Two fire hoses feed a stainless box section lying across the rear of a robot, 127 mm long fore and aft, 101.6 mm high, with 7.94 mm walls; this part closes one end of it and hangs it on the hull. Taking the box's centre as datum, the hull's side has two M10 screws 87 mm up, at 10 and 45 mm forward, and its rear wall stands 66 mm forward. Between the box's end and the hull's side there are 11.5 mm, of which about 2 mm must stay free for shims. The water reaches 1.2 MPa, and the hoses drag back with 1.5 kN on each end, at the height of the centre. A year's output takes 300.

Closing the box and hanging it are two jobs in one plane, so a single flat plate does both and no bracket is needed. It is laser-cut from 304, which welds to the box and stands the water.

The 11.5 mm gap less 2 mm of shims leaves room for 9.53 mm plate. Water at 1.2 MPa over the 111 × 86 mm opening pushes with 11.4 kN and bends the plate to about 40 MPa.

The lower part follows the box's outline, with 9 mm corners, so the weld runs round flush edges, save under the ear, where it is a fillet along the box's top. The front edge is at 63.5 mm, 2.5 mm clear of the hull's rear wall. Above the box the plate narrows to an ear 71.5 mm wide with two 11 mm holes. The hoses' 1.5 kN acts 87 mm below the screws, a moment of 131 N·m; across the holes that is about 21 MPa. A 5 mm radius eases the inner corner where the ear begins.

The part in CadQuery (millimetres):

```python
"""Collector cap, in side view: x forward, y up, with the box's centre at (120, 275)."""

import cadquery as cq

P10 = 9.53
CLEAR = {3: 3.4, 4: 4.5, 5: 5.5, 6: 6.6, 8: 9, 10: 11, 12: 13.5, 16: 18}
INLET_Z = 275
RISER_X = 120
COLLECTOR = (127, 101.6)
COLLECTOR_SCREWS = [(130, 362), (165, 362)]

COLLECTOR_TOP = INLET_Z + COLLECTOR[1] / 2

rear, front, low = RISER_X - COLLECTOR[0] / 2, RISER_X + COLLECTOR[0] / 2, INLET_Z - COLLECTOR[1] / 2
inner_corner = cq.selectors.NearestToPointSelector((112, COLLECTOR_TOP, P10 / 2))

result = (
    cq.Workplane("XY")
    .polyline([(rear, low), (front, low), (front, 380), (112, 380), (112, COLLECTOR_TOP), (rear, COLLECTOR_TOP)])
    .close()
    .extrude(P10)
    .edges(cq.selectors.StringSyntaxSelector("|Z") - inner_corner)
    .fillet(9)
    .edges(inner_corner)
    .fillet(5)
    .faces(">Z")
    .workplane(origin=(0, 0, 0))
    .pushPoints(COLLECTOR_SCREWS)
    .hole(CLEAR[10])
)
```
